- Drives a robot's tool flange. Datum: the apex of a bevel pair on the shaft's axis; the tool lies toward -z.
- Ring gear: external, 77 teeth, module 0.8, profile shift -0.3, at z = -86 to -75, its axis 36 mm away.
- Two needle bearings without inner rings, for an 8 mm shaft, 10 mm long, at z = -73 to -63 and -28.5 to -18.5.
- Thrust washers 1 mm thick, their outer faces at z = -74.5 and -17.
- Bevel wheel: seats at z = -17, bore 6 mm up to z = -6.4, with a flat 2.5 mm from the axis and a set screw.
- Peak torque at the flange: 25 N m. Speed there: 504 degrees/s.
- Play at the flange: about 3 arc minutes, so tooth run-out within 0.01 mm.
- Runs in grease.

To keep the 36 mm axis distance with module 0.8, the pinion has 13 teeth. So few would be undercut by the hob, and a shift of +0.3 prevents that; the ring gear's -0.3 balances it.

The tooth root is then 8.9 mm across. A separate pinion on an 8 mm shaft would have 0.4 mm of metal under its teeth, so pinion and shaft are one piece. It is turned, hobbed, case-hardened and ground on journals and flanks. The needles run straight on the hard surface.

At the peak, the shaft carries 25 x 13/77 = 4.2 N m, and the teeth push with about 860 N, 12.5 mm beyond the middle of the nearer bearing. That bends the 8 mm section with 216 MPa, which hardened 16MnCr5 bears.

The pinion's face leaves 0.05 mm of play at its washer. The upper end steps down to 6 mm, with a flat that drives the bevel wheel.

A grinding wheel with an edge radius of 0.2 mm leaves a fillet in a plain corner. At the two shoulders, z = -74.55 and -17, it would hold the washer 0.06 mm off the pinion's face, which is more than the play, and a sharp-edged bevel wheel 0.16 mm off its seat. So each corner has a groove in the thinner diameter, 0.5 mm wide and 0.2 mm deep. A groove as wide as the 1 mm washer would let it drop in and run off centre.

The grooves leave 7.6 and 5.6 mm of steel. At the peak, the pinion's tooth force bends the lower one with 130 MPa. The bevel wheel takes the 4.2 N m at a mean radius of 12.5 mm, so its teeth push with about 340 N, 10.7 mm beyond the upper shoulder. That bends the upper groove with about 220 MPa, and the torque adds about 150 MPa of shear, with the flat counted. Hardened 16MnCr5 bears that too.

The part in CadQuery (millimetres):

```python
"""J6 pinion shaft."""

import math
import cadquery as cq

LEAD_IN = 0.5
SLIDE = 0.01


def polar(r, angle):
    return (r * math.cos(math.radians(angle)), r * math.sin(math.radians(angle)))


def involute(module, teeth, shift, backlash):
    """One flank of a tooth that points along x, from root to tip, as (radius, half angle in degrees)."""
    pressure = math.radians(20)
    pitch = module * teeth / 2
    base, root, tip = pitch * math.cos(pressure), pitch + module * (shift - 1.25), pitch + module * (shift + 1)
    half = (module * (math.pi / 2 + 2 * shift * math.tan(pressure)) - backlash) / (2 * pitch) + math.tan(pressure) - pressure
    radii = [max(base, root) + (tip - max(base, root)) * k / 4 for k in range(5)]
    flank = [(r, math.degrees(half - math.tan(math.acos(base / r)) + math.acos(base / r))) for r in radii]
    return [(root, flank[0][1])] + flank


MODULE, TEETH, SHIFT, BACKLASH = 0.8, 13, 0.3, 0.01
TIP_R = MODULE * (TEETH + 2 + 2 * SHIFT) / 2
PINION_END = -86.5
NEEDLE_BEARING = (8, 12, 10)
THRUST_WASHER = (8.1, 14, 1)
BEVEL_BORE = 6
ECCENTRIC_FOOT = -73.5
ECCENTRIC_TOP = -18
RACE_R, STUB_R = (NEEDLE_BEARING[0] - SLIDE) / 2, (BEVEL_BORE - SLIDE) / 2  # the needles run on the shaft
PINION_FACE, WHEEL_SEAT = ECCENTRIC_FOOT - THRUST_WASHER[2] - 0.05, ECCENTRIC_TOP + THRUST_WASHER[2]
RELIEF_W, RELIEF_D = 0.5, 0.2  # grooves for the grinding wheel at both shoulders; narrower than the washer, which stays centred
J6_PINION_BLANK = [
    (0, PINION_END),
    (TIP_R, PINION_END),
    (TIP_R, PINION_FACE),
    (RACE_R - RELIEF_D, PINION_FACE),
    (RACE_R - RELIEF_D, PINION_FACE + RELIEF_W),
    (RACE_R, PINION_FACE + RELIEF_W),
    (RACE_R, WHEEL_SEAT - LEAD_IN),
    (RACE_R - 0.3, WHEEL_SEAT),
    (STUB_R - RELIEF_D, WHEEL_SEAT),
    (STUB_R - RELIEF_D, WHEEL_SEAT + RELIEF_W),
    (STUB_R, WHEEL_SEAT + RELIEF_W),
    (STUB_R, -6.5),
    (2.5, -6),
    (0, -6),
]
J6_PINION_FLAT = (2.5, WHEEL_SEAT, -6)  # from the axis, from, to


def tooth_gap():
    """The gap between the tooth that points along x and the next one."""
    flank, step = involute(MODULE, TEETH, SHIFT, BACKLASH), 360 / TEETH
    left, right = [polar(r, a) for r, a in flank], [polar(r, step - a) for r, a in flank]
    return (
        cq.Workplane("XY", origin=(0, 0, PINION_END))
        .moveTo(*left[0])
        .lineTo(*left[1])
        .spline(left[2:], includeCurrent=True)
        .lineTo(*polar(TIP_R + MODULE, step / 2))
        .lineTo(*right[-1])
        .spline(right[-2:0:-1], includeCurrent=True)
        .lineTo(*right[0])
        .threePointArc(polar(flank[0][0], step / 2), left[0])
        .close()
        .extrude(PINION_FACE - PINION_END)
    )


def make_j6_pinion_shaft():
    shaft = cq.Workplane("XZ").polyline(J6_PINION_BLANK).close().revolve(360, (0, 0, 0), (0, 1, 0))
    gap = tooth_gap()
    for i in range(TEETH):
        shaft = shaft.cut(gap.rotate((0, 0, 0), (0, 0, 1), i * 360 / TEETH))
    depth, low, high = J6_PINION_FLAT
    flat = cq.Workplane("XY").box(5 - depth, 10, high - low, centered=(False, True, False)).translate((-5, 0, low))
    return shaft.cut(flat)


result = make_j6_pinion_shaft()
```
